A removable lid closes the rear end of a press module, over the encoder, to IP54. It bears no load beyond its screws and a careless hand. The housing's rear face is the datum: its bore is 92 mm, widened to 95.8 mm for the first 1.2 mm to hold a 1.5 mm O-ring, and M4 threads 8.5 mm deep lie at (±27.5, ±44.5) from the axis. Parts inside, within an 80 mm circle, come to 1.8 mm below that face. The housing is a 100 mm square with flats 66 mm wide and recessed corners, along which a long key must pass to screws on a 115 mm circle. Up to 10 mm is free behind. The yearly number is 400.

Little strength is wanted, so the plate is only 3 mm thick and adds little to the length. It follows the housing's outline, recesses included, which keeps the key's way open.

A flat sheet would cover the hole, but nothing would centre it or hold the O-ring from inside. So a ring stands 3 mm into the bore, 91.95 mm outside and 86 mm inside. It lines up the edges and forms the inner wall of the seal's seat, while its open middle clears the encoder's parts. Plate and ring are milled in one piece from 6061-T6 plate in two set-ups, then painted on the outside only, since a coat on the ring would use up its 0.05 mm of play in the bore.

Four 4.5 mm holes take M4 x 10 screws, which reach 7 mm into the housing. Sinking their heads would leave almost no metal in 3 mm, so low heads stand on the outside. The outer edges are chamfered by 0.6 mm.

The part in build123d (millimetres):

```python
"""Lid. Its outer face is at z = 0, and z points into the housing, whose rear face lies at z = 3."""

from build123d import *

EDGE = 0.5  # usual chamfer and lead-in
SPIGOT_PLAY = 0.05
CLEAR = {2.5: 2.7, 3: 3.4, 4: 4.5, 5: 5.5, 8: 9}


def corners(x, y):
    return [(x, y), (-x, y), (-x, -y), (x, -y)]


SQUARE = 100
FLAT = 66  # between the corner recesses
RECESS_R = 8.5
RIM_R = 1
LID_T = 3
SEAM = 0.6
BORE = 92  # of the housing
LID_RING_D, LID_RING_L = 86, 3
TIE_SCREWS = corners(27.5, 44.5)  # M4


def contour(steps, inside=False):
    """The (diameter, z) corners of a stepped shaft or bore, with a chamfer on each corner that stands out."""
    way, points = 1 if inside else -1, []
    for k, (d, start, end, *given) in enumerate(steps):
        rear, front = given[0] if given and isinstance(given[0], tuple) else (given or [EDGE]) * 2
        rear *= k == 0 or way * (steps[k - 1][0] - d) > 0
        front *= k == len(steps) - 1 or way * (steps[k + 1][0] - d) > 0
        points += [(d + 2 * way * rear, start), (d, start + rear)] if rear else [(d, start)]
        points += [(d, end - front), (d + 2 * way * front, end)] if front else [(d, end)]
    return points


def half(points, to_axis=True):
    """Half of a round shape's section, on the XZ plane, from its (diameter, z) corners."""
    points = [(0, points[0][1]), *points, (0, points[-1][1])] if to_axis else points
    return Plane.XZ * Face(Wire.make_polygon([(d / 2, z) for d, z in points]))


def shaft(steps):
    return half(contour(steps))


def motor_section():
    with BuildSketch(mode=Mode.PRIVATE) as section:
        Rectangle(SQUARE, FLAT)
        Rectangle(FLAT, SQUARE)
        fillet(section.vertices().sort_by_distance((0, 0, 0))[:4], RECESS_R)
        fillet([v for v in section.vertices() if max(abs(v.X), abs(v.Y)) > SQUARE / 2 - 0.01], RIM_R)
    return section.sketch


def end_edges(part):
    ends = part.faces().sort_by(Axis.Z)
    return ends[0].outer_wire().edges() + ends[-1].outer_wire().edges()


with BuildPart() as lid:
    extrude(motor_section(), amount=LID_T)
    chamfer(end_edges(lid), SEAM)
    revolve(shaft([(BORE - SPIGOT_PLAY, LID_T, LID_T + LID_RING_L, (0, EDGE))]), Axis.Z)
    with Locations((0, 0, LID_T + LID_RING_L)):
        Hole(LID_RING_D / 2, LID_RING_L)
    with Locations(*TIE_SCREWS):
        Hole(CLEAR[4] / 2)

result = lid.part
```
